When a robot's waist overruns, a dog on the turning part strikes this piece, which slides and squeezes rubber. Heights are from the floor of its track, angles and radii from the waist's axis.

- Track: between radii 37 and 53 mm.
- At each side a rubber arc 12 mm high and 63° long fills the way to a fixed lug, whose near face is 79° from the piece's middle.
- Dog: 16° wide, radii 38.5 to 55 mm, underside at 13 mm. The plate above it lies at 18 mm.
- Contact must come at ±162°; at 0° the dog stands opposite.
- Force: 3.2 kN at most, and the piece must not tip.
- A 7.5 mm driver hole at radius 49.5 mm, under its middle, must stay open.
- 200 a year.

A foot and a tooth answer this. The foot fills the 32° between the rubber arcs, with 0.3 mm of play to each wall of the track, and is 12.3 mm high. The tooth on it rises to 17.3 mm: 4.3 mm overlaps the dog, and 0.7 mm is left under the plate.

Contact at ±162° means the two middles are 18° apart. The dog's half takes 8°, so the tooth is 20° wide with radial flanks. That leaves a 6° shoulder each side. The dog lies 0.7 mm above it while pushing, and so keeps the shoe from tipping.

A notch 7.5 mm wide clears the driver. The tooth's root still has about 196 mm², so 3.2 kN shears it with 16 MPa, and the flank takes 3200 / (14.2 × 4.3) = 52 MPa. C45 flat bar, milled and zinc plated, bears blows like that.

CAD program (OpenSCAD, mm):

```openscad
// J1 stop shoe. The dog lies over one of its shoulders as it pushes the tooth, and so keeps it from tipping.

$fn = 96;
eps = 0.01;

UNIT_20_BODY = 74;
J1_STOP_WAY = [UNIT_20_BODY / 2, 53];
J1_STOP_PLAY = 0.3;
J1_BUFFER_T = 12;
// half angles, height
SHOE_FOOT = 16;
SHOE_TOOTH = 10;
SHOE_H = 17.3;
TURRET_SCREW_R = 49.5;
DECK_PLUG = [7.5, 8];

function polar(r, angle) = r * [cos(angle), sin(angle)];

// A piece of a ring between two angles.
module sector(r0, r1, a0, a1) {
    polygon(concat(
        [for (a = [a0:1:a1]) polar(r1, a)],
        [for (a = [a1:-1:a0]) polar(r0, a)]
    ));
}

// Notched for the driver of the turret's screw above it.
module shoe_outline(half = SHOE_FOOT) {
    difference() {
        sector(J1_STOP_WAY[0] + J1_STOP_PLAY, J1_STOP_WAY[1] - J1_STOP_PLAY, -half, half);
        hull()
            for (x = [0, 2 * DECK_PLUG[0]])
                translate([TURRET_SCREW_R + x, 0])
                    circle(d = DECK_PLUG[0]);
    }
}

union() {
    linear_extrude(J1_BUFFER_T + J1_STOP_PLAY)
        shoe_outline();
    linear_extrude(SHOE_H)
        shoe_outline(SHOE_TOOTH);
}
```
